- Carries one folding arm of a spraying drone on its frame. The same part fits all four corners, two of them upside down.
- Datum: the middle of the arm's stop face; x outward along the arm, y toward the fold side, z up.
- Frame wall at x = −24 mm: four M5 screws at y, z = ±16 mm; two 4 mm dowels at y = ±19.5 mm, standing out 5 mm.
- Hinge pin: 10 mm, upright, at x = 12, y = 40. The arm's knuckle with its bushes is 45.8 mm high.
- Latch: a swinging M5 bolt on a barrel nut of 10 × 20 mm, upright, at x = −6, y = −36. It pulls 2.5 kN and swings 18.5°.
- Leads and a hose pass along x through a 25 mm hole in the frame.
- Load: 260 N upward, 620 mm out.
- 80,000 a year, wet outdoors.

The arm bends this joint with 260 × 0.62 = 161 N m. The part is therefore a cup 24 mm deep whose rim is the stop face. Lift presses on the top of the rim, or on its bottom when the bracket is upside down, so both are about 6.8 mm thick there and the sides only about 4.

Those two walls run on as the fork for the pin. Two ears on the other side hold the latch's nut, and a wall behind them stops the swinging bolt. Everything is symmetrical about mid-height, so one part fits all corners.

At this volume it is die-cast in A380. Draft would spoil the fit of the knuckle, so the fork is milled to 46 mm inside and 56 outside, and both pin holes are reamed in line. One dowel gets a round hole. The other gets a slot, which stops rotation without fighting the spacing. The 5 mm floor has a 25 mm opening for the leads.

The part in CadQuery (millimetres):

```python
"""Hinge bracket. A cup whose rim is the stop face; its top and bottom walls run on as the fork."""

import math
import cadquery as cq

DRAFT = 1.5
CAST_WALL = 3
CLEAR = {3: 3.4, 4: 4.5, 5: 5.5, 6: 6.6, 8: 9}
HINGE_AT = (12, 40)
HINGE_D = 10
KNUCKLE_R = 11
FORK_IN = 23
FORK_OUT = 28
BRACKET_DEPTH, BRACKET_FLOOR, BRACKET_HALF, BRACKET_SCREW, CABLE_BORE = 24, 5, 29, 16, 25
DOWEL_Y, DOWEL, DOWEL_SLOT = 19.5, (4, 10), (5, 4.05)  # one dowel places the bracket, the other clocks it in a slot
LATCH_PIN = (-6, -36)
LATCH_NUT = (10, 20)
LATCH_EAR, EAR_TIP = (3.6, 9.6), 5
SIDES = (1, -1)


def oblong(x0, x1, y0, y1, height, draft):
    """A drafted block on the bracket's base."""
    return base.center((x0 + x1) / 2, (y0 + y1) / 2).rect(x1 - x0, y1 - y0).extrude(height, taper=draft)


as_cast = False

base = cq.Workplane("YZ", origin=(-BRACKET_DEPTH, 0, 0))
h, (px, py), r = BRACKET_HALF, HINGE_AT, KNUCKLE_R
fork = (
    cq.Workplane("XY", origin=(0, 0, -40))
    .polyline([(-30, 14), (-1, 14), (-1, py - r - 1), (px + r, py - r), (px + r, py + r), (-30, py + r + 2)])
    .close()
    .extrude(80)
    .edges("|Z").edges(">X")
    .fillet(r - 1)
)
ear = (
    cq.Workplane("XY", origin=(0, 0, -40))
    .polyline([(-30, -25), (-1, -25), (-1, -28), (EAR_TIP, -28.6), (EAR_TIP, -44), (-30, -44)])
    .close()
    .extrude(80)
    .edges("|Z").edges(">X").edges(">Y")
    .fillet(3)
)

cup = cq.Sketch().rect(2 * (h - 1), 2 * h).vertices().fillet(8)
part = base.placeSketch(cup).extrude(BRACKET_DEPTH, taper=1)
for s in SIDES:
    part = part.union(oblong(0, 70, *sorted((s * (FORK_IN - 1.1), s * (h + 0.2))), 50, 1).intersect(fork))
    part = part.union(oblong(-60, 0, *sorted((s * (LATCH_EAR[0] - 0.5), s * (LATCH_EAR[1] + 0.5))), 50, 1).intersect(ear))
part = part.union(oblong(-46, -41.7, -LATCH_EAR[1] - 0.5, LATCH_EAR[1] + 0.5, BRACKET_DEPTH + EAR_TIP, 1))  # stops the swinging bolt
part = part.union(oblong(26, py + r, -FORK_IN, FORK_IN, CAST_WALL, DRAFT))

pocket = cq.Sketch().rect(2 * 21.8, 2 * 23.5).vertices().fillet(5)
part = part.cut(cq.Workplane("ZY").placeSketch(pocket).extrude(BRACKET_DEPTH - BRACKET_FLOOR, taper=DRAFT))

cable_r = CABLE_BORE / 2
part = part.cut(
    cq.Workplane(
        obj=cq.Solid.makeCone(
            cable_r,
            cable_r + BRACKET_FLOOR * math.tan(math.radians(3)),
            BRACKET_FLOOR,
            cq.Vector(-BRACKET_DEPTH, 0, 0),
            cq.Vector(1, 0, 0),
        )
    )
)
screw_r = (CLEAR[5] + 0.3) / 2
screw_hole = cq.Solid.makeCone(screw_r, screw_r - BRACKET_FLOOR * math.tan(math.radians(2)), BRACKET_FLOOR)
part = part.cut(
    cq.Workplane("ZY", origin=(BRACKET_FLOOR - BRACKET_DEPTH, 0, 0))
    .rarray(2 * BRACKET_SCREW, 2 * BRACKET_SCREW, 2, 2)
    .eachpoint(lambda loc: screw_hole.moved(loc), useLocalCoordinates=True)
)

if not as_cast:
    for z0, z1 in ((-FORK_IN, FORK_IN), (FORK_OUT, 35), (-35, -FORK_OUT)):
        part = part.cut(cq.Workplane("XY", origin=(0.5, 20, z0)).box(29.5, 40, z1 - z0, centered=False))
    part = part.cut(base.center(-DOWEL_Y, 0).slot2D(*DOWEL_SLOT).extrude(BRACKET_FLOOR))
    part = part.cut(base.center(DOWEL_Y, 0).circle(DOWEL[0] / 2).extrude(BRACKET_FLOOR + 2))
    part = part.cut(cq.Workplane("XY", origin=(*HINGE_AT, FORK_OUT)).circle(HINGE_D / 2).extrude(-2 * FORK_OUT - 2))
    part = part.cut(cq.Workplane("XY", origin=(*LATCH_PIN, 10)).circle(LATCH_NUT[0] / 2).extrude(-22))

result = part
```
